- Fixed frame between two vacuum chambers; a rising gate shuts its slit. 400 a year.
- Datum: slit's middle, z up, y from the gate's mid-plane. Chamber faces y −24.5 and 45.5; top z 50.
- Rear chamber: SEMI E21, 46 x 236 clear, 10 mm pins x ±150, edge claws.
- Front chamber: M8 through-bolts x ±162.5, z 33.5 and −51.5.
- Gate 303 x 14, stroke 53. Its seal lands at z ±27.5, with 60° ends to shoulders at x ±137.5, z −1. Its back needs walls at y 1 (above) and 8 (below).
- Backing plates at y −7.3: M4 at x ±15.75, z 31; x ±136.75 and ±147.25, z 9.5.
- Drive flange at z −100: M8 x ±110 and ±158.5, y ±16.5; M4 x ±36.5, y −16; 5 mm dowels x ±134, y −18; 28 mm bellows x ±65.
- 1.7 kN either way, 1e-9 mbar, 120 °C bake.
- Deep pockets: 16 mm cutter.

The seat has to be one unbroken, smooth line in high vacuum, so the body is milled from 6061-T6 plate in one piece and polished.

A 320 x 83 mm oval opens the front. Through it a cutter reaches the whole seat in one set-up, stepping down to floors at y −7.3, 1 and 8. The seat's corners are rounded to 12 and 8 mm, so cutter and seal can follow them.

The slit is cut 248 x 47 mm with 8.5 mm corners. That is larger than asked, because the 236 x 46 mm has to stay clear inside the rounding.

The gate drops into a pocket 16.5 mm wide. This admits the 16 mm cutter and leaves 1.25 mm beside each face of the gate. It rises to z −32, so the wall at y 8 remains only above that. Two 32 mm bores give the bellows 2 mm all round.

At the ends the claw steps are only 1 mm deep, since the bolt holes leave just 3 mm of metal there.

The part in build123d (millimetres):

```python
"""Body."""

import math
from build123d import *

BODY_W, BODY_TOP, BODY_FOOT = 340, 50, -100
FRONT, BACK = -24.5, 45.5
SLIT_W, SLIT_H, SLIT_R = 248, 47, 8.5  # leaves the 236 x 46 of SEMI E21 clear inside its corners
PIN_X = 150
PIN_D = 10
PIN_IN = 12
PIN_SEAT = 9.97
OVAL_W, OVAL_H, OVAL_Z = 320, 83, -3.5
BOLT_D, BOLTS = 9, [(s * 162.5, z) for s in (-1, 1) for z in (33.5, -51.5)]
FLANGE_T, CLAW_STEP, CLAW_DEPTH, WAIST_DEPTH = 10, 2, 5, 8.5  # ledges for the chambers' claws
HEEL_Y, HEEL_H = 25, 8
END_DEPTHS = (1, 1.5, 2)  # claw step, heel and waist at the ends: kept outside the bolt holes
CLIP_Y, BOSS_Y, WALL_Y = -7.3, 1, 8  # the three floors inside the oval
SEAT_Z, SHOULDER_Z, KNEE_X, SLOPE = 27.5, -1, 137.5, 60
CROWN_R, KNEE_R, RUNOUT_R = 12, 8, 5.5
POCKET_X, POCKET_W, POCKET_DEPTH, POCKET_END_DEPTH = 148.5, 16.5, 68, 78.5
RELIEF_D = 32  # room for the bellows
STEM_X = 65
CLIP_X = 142
CLIP_Z = 9.5
CLIP_PITCH = 10.5
PLATE_PITCH = 31.5
PLATE_SCREW_Z = 31
BONNET_H = 16
FOOT_X = 134
SCREW_Y = 16.5
BONNET_SCREWS = [(s * x, y) for s in (-1, 1) for x in (110, 158.5) for y in (-SCREW_Y, SCREW_Y)]
DOWELS, DOWEL_D, DOWEL_L, DOWEL_IN = [(s * FOOT_X, -18) for s in (-1, 1)], 5, 16, 10
THUMBS = [(s * 36.5, -16) for s in (-1, 1)]
STEMS = (-STEM_X, STEM_X)
END_STEPS = list(zip(END_DEPTHS, (FRONT + FLANGE_T, *[FRONT + FLANGE_T + CLAW_STEP] * 2),
                     (BACK - FLANGE_T, BACK - FLANGE_T - CLAW_STEP, HEEL_Y)))
CLIP_SCREWS = [(x + s * CLIP_PITCH / 2, CLIP_Z) for x in (-CLIP_X, CLIP_X) for s in (-1, 1)]
CLIP_SCREWS += [(s * PLATE_PITCH / 2, PLATE_SCREW_Z) for s in (-1, 1)]
PITCH = {3: 0.5, 4: 0.7, 5: 0.8, 6: 1, 8: 1.25}
CLIP_RELIEF = 5.4
BONNET_TAP = (8, 18)
THUMB_TAP = (4, 11)
CLIP_TAP = (4, 10)
DOWN = (Align.CENTER, Align.CENTER, Align.MAX)
HANG = (Align.CENTER, Align.MAX)


def front(x, y, z):
    return Location((x, y, z), (90, 0, 0))


def back(x, y, z):
    return Location((x, y, z), (-90, 0, 0))


def below(x, y, z):
    return Location((x, y, z), (180, 0, 0))


def upright(y):
    """Sketch plane (x, z) at depth y; it extrudes toward the front."""
    return Plane.XZ.offset(-y)


def holes(places, d, depth):
    with Locations(*places):
        Cylinder(d / 2, depth, align=DOWN, mode=Mode.SUBTRACT)


def tapped(places, d, length):
    holes(places, d, length)
    holes(places, d - PITCH[d], length + 2 * PITCH[d])


def countersinks(places, d):
    with Locations(*places):
        Cone(1, d / 2, d / 2 - 1, align=DOWN, mode=Mode.SUBTRACT)


def seat_line(run, gap, end):
    """The seat's upper (run 1) or lower (-1) line out to x = end, moved off the seat by gap."""
    knee = KNEE_X - run * gap * math.tan(math.radians(SLOPE / 2))
    crown = knee - abs(run * SEAT_Z - SHOULDER_Z) / math.tan(math.radians(SLOPE))
    half = [(crown, run * SEAT_Z - gap), (knee, SHOULDER_Z - gap), (end, SHOULDER_Z - gap)]
    radii = [CROWN_R - run * gap, KNEE_R + run * gap]
    with BuildLine() as line:
        FilletPolyline([(-x, z) for x, z in half[::-1]] + half, radius=radii[::-1] + radii)
    return line.wire()


def under_seat(run, gap, end, foot):
    with BuildSketch() as area:
        with BuildLine():
            add(seat_line(run, gap, end))
            Polyline((end, SHOULDER_Z - gap), (end, foot), (-end, foot), (-end, SHOULDER_Z - gap))
        make_face()
    return area.sketch


def oval():
    with BuildSketch() as area:
        with Locations((0, OVAL_Z)):
            SlotOverall(OVAL_W, OVAL_H)
    return area.sketch


def seat_pocket(run):
    end = OVAL_W / 2 - RUNOUT_R
    with BuildSketch() as area:
        add(under_seat(run, 0, end, -OVAL_H))
        with Locations((-end, OVAL_Z), (end, OVAL_Z)):
            Circle(RUNOUT_R)
            Rectangle(2 * RUNOUT_R, OVAL_H / 2, align=HANG)
        add(oval(), mode=Mode.INTERSECT)
    return area.sketch


def round_gate_and_stems(half_width, radius):
    with BuildSketch() as area:
        SlotCenterToCenter(2 * POCKET_X, 2 * half_width)
        with Locations(*[(x, 0) for x in STEMS]):
            Circle(radius)
        fillet(area.vertices().filter_by(lambda v: abs(abs(v.X) - STEM_X) < radius), 6)
    return area.sketch


claw, heel = BACK - FLANGE_T, BODY_FOOT - HEEL_H
toe = BODY_FOOT - BONNET_H
with BuildPart() as body:
    with BuildSketch(Plane.YZ):
        Polygon((FRONT, BODY_FOOT), (HEEL_Y, BODY_FOOT), (HEEL_Y, heel), (claw - CLAW_STEP, heel),
                (claw - CLAW_STEP, toe + CLAW_DEPTH), (claw, toe + CLAW_DEPTH), (claw, toe), (BACK, toe),
                (BACK, BODY_TOP), (FRONT, BODY_TOP), align=None)
        with Locations(((FRONT + BACK) / 2, BODY_TOP)):
            waist = BACK - FRONT - 2 * FLANGE_T
            Rectangle(waist, CLAW_DEPTH, align=HANG, mode=Mode.SUBTRACT)
            Rectangle(waist - 2 * CLAW_STEP, WAIST_DEPTH, align=HANG, mode=Mode.SUBTRACT)
    extrude(amount=BODY_W / 2, both=True)
    for depth, y0, y1 in END_STEPS:
        with Locations(*[(s * BODY_W / 2, (y0 + y1) / 2, 0) for s in (-1, 1)]):
            Box(2 * depth, y1 - y0, BODY_W, mode=Mode.SUBTRACT)
    for area, floor in ((oval(), CLIP_Y), (seat_pocket(1), BOSS_Y), (seat_pocket(-1), WALL_Y)):
        extrude(upright(floor) * area, floor - FRONT, dir=(0, -1, 0), mode=Mode.SUBTRACT)
    with BuildSketch(upright(BACK)):
        RectangleRounded(SLIT_W, SLIT_H, SLIT_R)
    extrude(amount=BACK, mode=Mode.SUBTRACT)
    with BuildSketch(Plane.XY.offset(BODY_FOOT)):
        add(round_gate_and_stems(POCKET_W / 2, RELIEF_D / 2))
    extrude(amount=POCKET_DEPTH, mode=Mode.SUBTRACT)
    holes([below(s * POCKET_X, 0, BODY_FOOT) for s in (-1, 1)], POCKET_W, POCKET_END_DEPTH)
    holes([front(x, FRONT, z) for x, z in BOLTS], BOLT_D, BACK - FRONT)
    holes([back(s * PIN_X, BACK, 0) for s in (-1, 1)], PIN_SEAT, PIN_IN)
    holes([back(s * PIN_X, BACK, 0) for s in (-1, 1)], PIN_D - 0.2, PIN_IN + 1)
    holes([below(x, y, BODY_FOOT) for x, y in DOWELS], DOWEL_D + 0.1, DOWEL_L - DOWEL_IN + 1)
    tapped([below(x, y, BODY_FOOT) for x, y in BONNET_SCREWS], *BONNET_TAP)
    tapped([below(x, y, BODY_FOOT) for x, y in THUMBS], *THUMB_TAP)
    tapped([front(x, CLIP_Y, z) for x, z in CLIP_SCREWS], *CLIP_TAP)
    countersinks([front(x, CLIP_Y, z) for x, z in CLIP_SCREWS], CLIP_RELIEF)

result = body.part
```
